Turning on a roll servo, this half of an arm's forearm carries the wrist servo. Datum: the roll servo's middle, on the roll axis; forwards is towards the wrist.

- Roll horns: 19.2 diameter, outer faces 18.7 behind and ahead, four M3 threads each on a 14 circle. On the front one a centre screw's head, 5.6 across, stands 2.4 proud. The servo's head ends 10.1 below the axis, and the piece comes on from below.
- Fixed neighbours: a cage from 16.6 above the axis, as far as 24 ahead, and a wall 30 behind with a lead in front of it. Under the cage's front edge, from 18.7 ahead and 9 to 16.5 out on either side, two stop pads reach down to 12.8 above the axis and meet the piece's flanks at 95 degrees of roll. The wall has four 6.1 holes in line with the rear horn's threads, for screws and driver. Roll is 90 degrees each way.
- Wrist servo: axis across, 78.2 ahead and 3 up; tail 35.1 behind that axis; case 24.7 high, 31.8 wide. Raised covers reach 17 to the right of its middle and 18 to the left. Two M2 screws a side hold it, 10.25 above and below its axis: 29 behind the axis on the right, 32.75 on the left.
- A sleeve, 29.3 high and 45.9 wide inside, slides over the wrist servo's seat from the front.
- Load: 20 N at the handle, 215 ahead.
- Indoor use, 100 a year.

To hold both roll horns the piece is a U-shaped stirrup under the servo's head, 24 mm wide, with 5.9 mm of air below the case. Its back stands 24.1 mm behind the datum and leaves 5.9 mm to the fixed wall for the lead.

The bar under the head is 5 mm thick and is the weak spot. The load, 196 mm ahead of the front horn, makes 3.9 N m about it, or 105 N on the rear horn, 37.4 mm behind, if that took its full share. Over 36 mm the bar would see about 38 MPa. In practice it gives way a little and the front horn takes more, which needs a test.

A 6 mm flange and a 9 mm floor join the stirrup to the wrist servo's seat, which has three walls and leaves the top for the sleeve. The front horn's screws are driven through that floor, before the wrist servo goes in. The rear horn's go in through the holes in the fixed wall.

PLA is printed on the stirrup's underside, so the bar bends along its layers and both horn seats stand upright. The wrist servo's seat then starts 7.5 mm above the bed and needs support under it.

CAD program (CadQuery, mm):

```python
"""Front forearm. The origin is on the elbow's axis, 58.8 behind the roll servo's middle; x runs forwards along the roll axis, z up."""

import math
import cadquery as cq

J4_AT = (58.8, 0, 0)                  # middle of the roll servo, on the forearm
J5_AT = (137, 0, 3)                   # on the forearm
HEAD, TAIL, CASE_HALF, LEDGE = 10.1, 35.1, 12.35, 15.9
FRONT_COVER = (-34, -11.5, 7, 17)     # raised cover: from x, to x, half width, height
REAR_COVER = (-29.5, -17, 9.3, 18)
FRONT_HOLES_X = -29
REAR_HOLES_X = -32.75
HOLES_Y = 10.25
HORN_FACE = 18.7
HORN_PCD = 14
HORN_HOLE = HORN_PCD / 2 * math.sqrt(0.5)
RUNNING = 0.1
M3 = 3
M3_CLEAR = 3.2
M3_RECESS = 6.1
M3_FLOOR = 3.7
M2_CLEAR = 2.2
M2_RECESS = 4.2
M2_FLOOR = 2
M3_HEAD = (5.6, 2.4)                  # ISO 7045: diameter, height
POCKET_PLAY = 0.25
LEAD_IN = 0.5
RIB_WIDTH, FLANK_RIB_AT, LEDGE_RIB_AT, POCKET_RAMP = 1.2, 14, 10.9, 1.5      # crush ribs in the servo pockets, and their lead-in
POCKET_HALF, POCKET_LEDGE = CASE_HALF + POCKET_PLAY, LEDGE + POCKET_PLAY
POCKET_FLOOR, M2_SEAT = -TAIL - RUNNING, LEDGE + M2_FLOOR
HORN_SEAT_D, HORN_SEAT_DEPTH, FORK_RAMP = 19.5, 0.8, (1.5, 0.7)
HEAD_WAY = (M3_HEAD[0] + 0.4, M3_HEAD[1] + 0.3)      # width and depth of the way for a drive horn's centre screw
CHEEK_R = 12
FORK_IN = HORN_FACE - HORN_SEAT_DEPTH
FAR = 70                              # reach of a cut that runs out of its piece
SEAT_X, SEAT_WALL, SEAT_SIDE, SEAT_CORNER = (-44.2, -16.8), 16.5, 26, 2      # in the servo's frame
SEAT_RETURN = (4, -19.5)              # reach and outside of the wall that braces the seat's free edge
SLEEVE_Z = (-21.7, 29.2)
RIM_NOTCH = (8, 6)                    # half width and depth: the leads leave clear of the wrist's fork as it swings
STIRRUP_BACK, STIRRUP_IN, STIRRUP_OUT, STIRRUP_CHIN, STIRRUP_ROUND = 34.7, -16, -21, 86.5, 1.5
WINDOW_ROUND = 0.8
FLANGE_BACK, FLANGE_TOP, FLANGE_ROUND = 86.8, 11.5, 3

SERVO_4 = cq.Location(cq.Plane(origin=J4_AT, xDir=(0, 0, -1), normal=(1, 0, 0)))
SERVO_5 = cq.Location(cq.Plane(origin=J5_AT, xDir=(1, 0, 0), normal=(0, -1, 0)))
FRONT, REAR = 1, -1
HORN_HOLES = [(i * HORN_HOLE, j * HORN_HOLE) for i in (1, -1) for j in (1, -1)]


def block(x0, x1, y0, y1, z0, z1):
    return (
        cq.Workplane("XY", origin=((x0 + x1) / 2, (y0 + y1) / 2, z0))
        .rect(x1 - x0, y1 - y0)
        .extrude(z1 - z0)
    )


def drill(diameter, places, z0, z1):
    return cq.Workplane("XY", origin=(0, 0, z0)).pushPoints(places).circle(diameter / 2).extrude(z1 - z0)


def rib(at, wall, tip):
    """The corners (along, across) of a crush rib that stands on a wall."""
    return [(at - RIB_WIDTH, wall), (at - RIB_WIDTH / 2, tip), (at + RIB_WIDTH / 2, tip), (at + RIB_WIDTH, wall)]


def pocket_section():
    """Across a servo in (y, z): the walls stand clear, and two crush ribs in each of the four touch the case."""
    quarter = [*rib(LEDGE_RIB_AT, POCKET_LEDGE, LEDGE), (POCKET_HALF, POCKET_LEDGE),
               *[(y, z) for z, y in reversed(rib(FLANK_RIB_AT, POCKET_HALF, CASE_HALF))]]
    half = [*quarter, *[(y, -z) for y, z in reversed(quarter)]]
    return [*half, *[(-y, z) for y, z in reversed(half)]]


def pocket_mouth(x):
    """The lead-in on all four sides of a pocket that opens at x."""
    play = POCKET_PLAY + LEAD_IN
    return (
        cq.Workplane("YZ", origin=(x - POCKET_RAMP, 0, 0))
        .rect(2 * CASE_HALF, 2 * LEDGE)
        .workplane(offset=POCKET_RAMP)
        .rect(2 * (CASE_HALF + play), 2 * (LEDGE + play))
        .loft()
    )


def horn_fixing(side, out):
    """A horn's seat, open toward -x as the link slides on, with four recessed M3 holes and room for a drive horn's centre screw."""
    seat, r, face = HORN_FACE + M3_FLOOR, HORN_SEAT_D / 2, side * HORN_FACE
    head_r, head_top = HEAD_WAY[0] / 2, HORN_FACE + HEAD_WAY[1]
    lead, fork = side * (FORK_IN + LEAD_IN), side * FORK_IN
    ramp = (
        cq.Workplane("XZ")
        .polyline([(CHEEK_R - FORK_RAMP[0], face), (CHEEK_R + FORK_RAMP[0], face),
                   (CHEEK_R + FORK_RAMP[0], face + side * 2 * FORK_RAMP[1])])
        .close()
        .revolve(360, (0, 0, 0), (0, 1, 0))
        .intersect(block(-FAR, 0, -r, r, -FAR, FAR))
    )
    groove = (
        cq.Workplane("YZ")
        .polyline([(r, face), (r, lead), (r + LEAD_IN, fork), (-r - LEAD_IN, fork), (-r, lead), (-r, face)])
        .close()
        .extrude(-CHEEK_R - 1)
    )
    holes = (
        cq.Workplane("XZ")
        .polyline([(0, face), (r, face), (r, lead), (r + LEAD_IN, fork), (0, fork)])
        .close()
        .revolve(360, (0, 0, 0), (0, 1, 0))
        .union(groove)
        .union(ramp)
    )
    if side == FRONT:
        # the groove opens into the two holes beside it, so that no skin stays between them
        holes = (
            holes
            .union(drill(2 * head_r, [(0, 0)], HORN_FACE, head_top))
            .union(block(-CHEEK_R - 1, 0, -head_r, head_r, HORN_FACE, head_top))
            .union(block(-HORN_HOLE - M3 / 2, M3 / 2 - HORN_HOLE, -HORN_HOLE, HORN_HOLE, HORN_FACE, head_top))
        )
    return (
        holes
        .union(drill(M3_CLEAR, HORN_HOLES, face, side * seat))
        .union(drill(M3_RECESS, HORN_HOLES, side * seat, side * out))
    )


def rim_notch():
    """In the rim of a seat and its sleeve, behind the servo's sockets."""
    half, depth = RIM_NOTCH
    return (
        block(SEAT_X[1] - depth, SEAT_X[1], -half, half, -LEDGE, SLEEVE_Z[0])
        .edges("|Z and <X")
        .fillet(1)
    )


def servo_seat():
    """A floor and three walls for an end-on servo, in the servo's frame; the sleeve closes it and takes one of its screws."""
    reach, rear = SEAT_RETURN
    seat = (
        cq.Workplane("YZ", origin=(SEAT_X[0], 0, 0))
        .polyline([(-SEAT_WALL, SEAT_SIDE), (CASE_HALF, SEAT_SIDE), (CASE_HALF, -LEDGE), (reach, -LEDGE),
                   (reach, rear), (-SEAT_WALL, rear)])
        .close()
        .extrude(SEAT_X[1] - SEAT_X[0])
        .edges("|X and <Y")
        .fillet(SEAT_CORNER)
    )
    room = (
        cq.Workplane("YZ", origin=(POCKET_FLOOR, 0, 0))
        .polyline(pocket_section())
        .close()
        .extrude(HEAD - POCKET_FLOOR)
    )
    seat = seat.cut(room)
    for side, (start, _, half, height) in ((FRONT, FRONT_COVER), (REAR, REAR_COVER)):
        half += POCKET_PLAY
        seat = seat.cut(block(start - POCKET_PLAY, HEAD, -half, half, 0, side * (height + POCKET_PLAY)))
    seat = seat.cut(pocket_mouth(SEAT_X[1])).cut(rim_notch())

    # holes and recesses for the M2 screws
    for side, x, out in ((FRONT, FRONT_HOLES_X, SEAT_SIDE), (REAR, REAR_HOLES_X, FAR)):
        places = [(x, HOLES_Y), (x, -HOLES_Y)]
        seat = (
            seat
            .cut(drill(M2_CLEAR, places, side * LEDGE, side * M2_SEAT))
            .cut(drill(M2_RECESS, places, side * M2_SEAT, side * out))
        )
    return seat.cut(block(FRONT_HOLES_X - M2_RECESS / 2, FRONT_HOLES_X + M2_RECESS / 2, HOLES_Y, CASE_HALF,
                          M2_SEAT, SEAT_SIDE))


seat_start, seat_low = J5_AT[0] + SEAT_X[0], J5_AT[2] - SEAT_WALL
side_view = (
    cq.Workplane("XZ")
    .polyline([(STIRRUP_BACK, CHEEK_R + 1), (STIRRUP_BACK, STIRRUP_OUT), (STIRRUP_CHIN, STIRRUP_OUT),
               (seat_start, STIRRUP_IN), (seat_start, CHEEK_R + 1)])
    .close()
    .extrude(FAR, both=True)
    .edges("|Y").edges("<X").edges("<Z")
    .fillet(3)
)
flange = (
    block(FLANGE_BACK, seat_start, -SEAT_SIDE, LEDGE, seat_low, FLANGE_TOP)
    .edges("|X")
    .fillet(FLANGE_ROUND)
    .faces("<X")
    .edges()
    .fillet(SEAT_CORNER)
)
window = (
    block(J4_AT[0] - FORK_IN, J4_AT[0] + FORK_IN, -FAR, FAR, STIRRUP_IN, FAR)
    .edges("|Y and <Z")
    .fillet(1)
)

# a stirrup round the head of the roll servo, on both of its horns
arm = (
    cq.Workplane("YZ", origin=(STIRRUP_BACK, 0, 0))
    .moveTo(-CHEEK_R, 0)
    .threePointArc((0, CHEEK_R), (CHEEK_R, 0))
    .lineTo(CHEEK_R, STIRRUP_OUT)
    .lineTo(-CHEEK_R, STIRRUP_OUT)
    .close()
    .extrude(seat_start - STIRRUP_BACK)
    .edges("|X and <Z")
    .fillet(STIRRUP_ROUND)
    .faces("<X")
    .edges()
    .fillet(STIRRUP_ROUND - LEAD_IN)
    .intersect(side_view)
    .cut(window)
)
arm = (
    arm
    .edges(cq.selectors.BoxSelector(
        (J4_AT[0] - FORK_IN - 0.1, -CHEEK_R - 1, STIRRUP_IN - 0.1),
        (J4_AT[0] + FORK_IN + 0.1, CHEEK_R + 1, CHEEK_R + 1),
        boundingbox=True,
    ))
    .filter(lambda e: e.Center().z > 0 or abs(e.Center().y) > CHEEK_R - RUNNING)
    .fillet(WINDOW_ROUND)
)
arm = (
    arm
    .union(flange)
    .union(servo_seat().val().moved(SERVO_5))
    .cut(horn_fixing(FRONT, J5_AT[0] - J4_AT[0] - TAIL).val().moved(SERVO_4))
    .cut(horn_fixing(REAR, FAR).val().moved(SERVO_4))
)

result = arm
```
